- Purpose: the base plate of a gantry column, which stands on a pedestal and is removable for transport.
- Datum: column axis at the joint; +y is the rear.
- The pedestal's top is 350 mm wide and runs from y = −220 to 510. It will take this plate's hole pattern, and has a 120 mm cable hole on the axis.
- Welded on top: a 350 mm square tube on the axis; two 16 mm ribs in front at x = ±105, 40 mm long; behind, a closed wedge with 10 mm sides at x = ±130, 250 mm long.
- Load: 8 kN sideways, 1,750 mm above the joint, as both saddles stop in an emergency. Their rams hang 590 mm in front of the axis.
- The column must return to its place after removal.
- Annual quantity: 20.

The sideways force tips the column with 8 kN × 1.75 m = 14 kN m. I use the whole pedestal top, 350 × 730 mm, and put the screws near its edges. The three on the lifting side then pull about 15 kN each, which suits M16.

Eight 17.5 mm holes go where a key can reach: three in front of the tube, two outside the wedge and three behind it. The long tail puts the rear row 470 mm behind the axis, against the weight hanging in front. Two 16 mm dowel holes, reamed to slip, bring the column back to its place. A 120 mm hole passes the cables.

The plate is S235, laser-cut with 5 mm of stock. Welding pulls it out of flat, so it is faced to 20 mm, drilled and reamed afterwards.

CAD program (FreeCAD, mm):

```python
"""Column foot. z = 0 is the middle of its thickness, 10 mm above the joint."""

import FreeCAD as App
import Part
from FreeCAD import Vector

BOTH = (-1, 1)


def grid(us, vs):
    return [(u, v) for u in us for v in vs]


def either(*values):
    return [s * v for v in values for s in BOTH]


def row(count, pitch):
    return [(k - (count - 1) / 2) * pitch for k in range(count)]


CLEAR = {3: 3.4, 4: 4.5, 5: 5.5, 6: 6.6, 8: 9, 10: 11, 12: 13.5, 16: 17.5, 20: 22}
DOWEL_FIT = 0.02  # a dowel's hole is reamed so much under size where it is pressed in, and so much over where it slips in
COLUMN = 350
COLUMN_Y = 5890
FLANGE_T = 20
CABLE_WAY = 120
CAP_YS = (5670, 6400)
FOOT_SCREWS = grid(row(3, 150), [-198]) + grid(row(3, 120), [470]) + grid(either(156), [310])
FOOT_DOWELS = grid(either(156), [390])


def block(xs, ys, zs):
    corner = Vector(min(xs), min(ys), min(zs))
    return Part.makeBox(*(abs(b - a) for a, b in (xs, ys, zs)), corner)


def holes(d, points):
    return [Part.makeCylinder(d / 2, FLANGE_T, Vector(x, y, -FLANGE_T / 2)) for x, y in points]


def slipped(d):
    return d + DOWEL_FIT


d = CLEAR[16]
dowel = slipped(16)

piece = block(either(COLUMN / 2), [y - COLUMN_Y for y in CAP_YS], either(FLANGE_T / 2))
piece = piece.cut(holes(CABLE_WAY, [(0, 0)]) + holes(d, FOOT_SCREWS) + holes(dowel, FOOT_DOWELS))

result = piece
Part.show(result)
```
